A ratchet strut decides when our hand crimper lets go of a finished plug, and its effective length must be set on each tool after a sample crimp. This bush joins the strut's toothed bar to the arm and makes the setting.

The bar is 2.5 mm thick and has a hexagonal opening, 5.85 mm across flats, with two corners pointing along the bar. A 3 mm hardened dowel crosses the arm, whose walls are 12.2 mm apart, with the bar in the middle. Behind the bar, a spacer 4.5 mm long sits on the same dowel against the rear wall. The bush goes in from the front, and with the spacer it must keep the bar centred. The arm's back is 7.9 mm from the dowel's axis.

The setting should span at least 0.7 mm along the bar, need no extra parts and never drift. The strut carries up to 700 N. 50,000 a year.

A setting that can't drift should be positive, not clamped. The bush has a hexagon, 5.7 mm across flats, that keys into the bar, and its dowel hole is 0.45 mm off centre. Turned in steps of 60°, it gives six places, up to 0.78 mm apart along the bar.

The hexagon is 2.75 mm long and goes right through the bar. A round head, 7.6 mm across and 4.75 mm long, fills the space to the front wall. Head, hexagon and spacer add up to 12.0 mm, so the bar stays within 0.4 mm of the middle.

It is cold-headed from C10C, hexagon included, then drilled off centre to 3.05 mm and blackened. The hole is offset toward a flat and leaves 0.9 mm of wall there. Soft steel will do: the bar loads the bush at one end, but even if only the 2.5 mm of hole inside the bar carries the 700 N, that is 700 / (3 × 2.5) = 93 MPa.

CAD program (OpenSCAD, mm):

```openscad
// Rack bush, for the strut's toothed bar.
//
// The origin is on the head's axis, at the bar's front face, and +Z points to the arm's front wall.
// The dowel's axis lies 0.45 toward -Y.

$fn = 96;

PLAY = 0.1;  // on each side
PUNCH_HALF = 6;  // half the width over the walls of the tool's other arm
BLOCK_HALF = PUNCH_HALF + PLAY;  // half the gap between the walls that the dowel crosses
DOWEL_HOLE = 3.05;
BUSH_D = 7.6;
BUSH_L = 4.75;
BUSH_R = 0.4;
BUSH_HEX = 5.7;
ECCENTRIC = 0.45;
RACK_SPACER_L = 4.5;
BUSH_HEX_L = 2 * (BLOCK_HALF - PLAY) - BUSH_L - RACK_SPACER_L;

eps = 0.01;

// Round head with its top rim filleted
module head() {
    rotate_extrude()
        polygon(concat(
            [[0, 0], [BUSH_D / 2, 0]],
            [for (i = [0 : $fn / 4])
                let (a = i * 360 / $fn)
                [BUSH_D / 2 - BUSH_R + BUSH_R * cos(a),
                 BUSH_L - BUSH_R + BUSH_R * sin(a)]],
            [[0, BUSH_L]]
        ));
}

// BUSH_HEX is the width across the flats
module hex() {
    translate([0, 0, -BUSH_HEX_L])
        cylinder(d = BUSH_HEX / cos(30), h = BUSH_HEX_L + eps, $fn = 6);
}

difference() {
    union() {
        head();
        hex();
    }
    translate([0, -ECCENTRIC, -BUSH_HEX_L - eps])
        cylinder(d = DOWEL_HOLE, h = BUSH_HEX_L + BUSH_L + 2 * eps);
}
```
